Water enters and leaves a copper-brazed stainless heat exchanger through two of these, which makes 4,000 a year. Each stands in a 23.1 mm hole in a cover 3 mm thick, directly behind which lies a thin plate with a 22 mm port, and takes a stainless pipe of 22 mm outside diameter and 1 mm wall that ends 5 mm above the cover's outer face. The exchanger is brazed in a furnace first, the pipe is welded on afterwards, and 10 mm of foam is then laid on the cover, with a 29 mm hole round each connection; 45 L/min of tap water, deionised water or 15% glycol flows at 0.5 MPa.

The part has one brazed end and one welded end, and turning it from 316 bar suits both and resists all three liquids.

Its spigot is 23 mm across and 2.8 mm long. That is 0.2 mm less than the cover's thickness, so it cannot stand on the thin plate and hold the flange off. The flange, 28 mm across, seats on the cover and adds a flat ring of braze; it still passes the hole in the foam.

The socket is 22.1 mm wide and 11 mm deep, and its step stops the pipe at 5 mm. Below the step the bore is 20 mm, the same as the pipe's, so the water keeps its 2.4 m/s (0.75 L/s through 314 mm²).

Round the socket the wall is 1.5 mm, close to the pipe's 1 mm, so both edges melt together. The mouth is 16 mm above the cover, which keeps the welding heat away from the copper and the seam 6 mm clear of the foam.

The model, in build123d:

```python
"""Water nozzle."""

from build123d import *

COVER_T = 3
NOZZLE_L, NOZZLE_STOP = 16, 5
WATER = (22, 1, 44)
BRAZE_GAP = 0.1


def outline(points):
    """A face through points (u, v); a third value rounds that corner."""
    with BuildSketch() as sketch:
        with BuildLine():
            Polyline(*[p[:2] for p in points], close=True)
        make_face()
        for u, v, radius in (p for p in points if len(p) == 3):
            fillet(sketch.vertices().sort_by_distance((u, v, 0))[0], radius)
    return sketch.sketch


def turned(profile, places=(Location(),), mode=Mode.ADD):
    """A profile (radius, height) revolved about the axis of each place."""
    body = revolve(Plane.XZ * outline(profile), Axis.Z, mode=Mode.PRIVATE)
    with Locations(*places):
        add(body, mode=mode)


size = WATER
spigot = 23

d, wall, _ = size
socket, outer = (d + BRAZE_GAP) / 2, spigot / 2 + 2.5
with BuildPart() as part:
    turned([(d / 2 - wall, 0.2 - COVER_T), (spigot / 2 - 0.3, 0.2 - COVER_T), (spigot / 2, 0.5 - COVER_T), (spigot / 2, 0), (outer, 0), (outer, 3), (socket + 1.5, 6),
            (socket + 1.5, NOZZLE_L), (socket + 0.4, NOZZLE_L), (socket, NOZZLE_L - 0.4), (socket, NOZZLE_STOP), (d / 2 - wall, NOZZLE_STOP)])

result = part.part
```
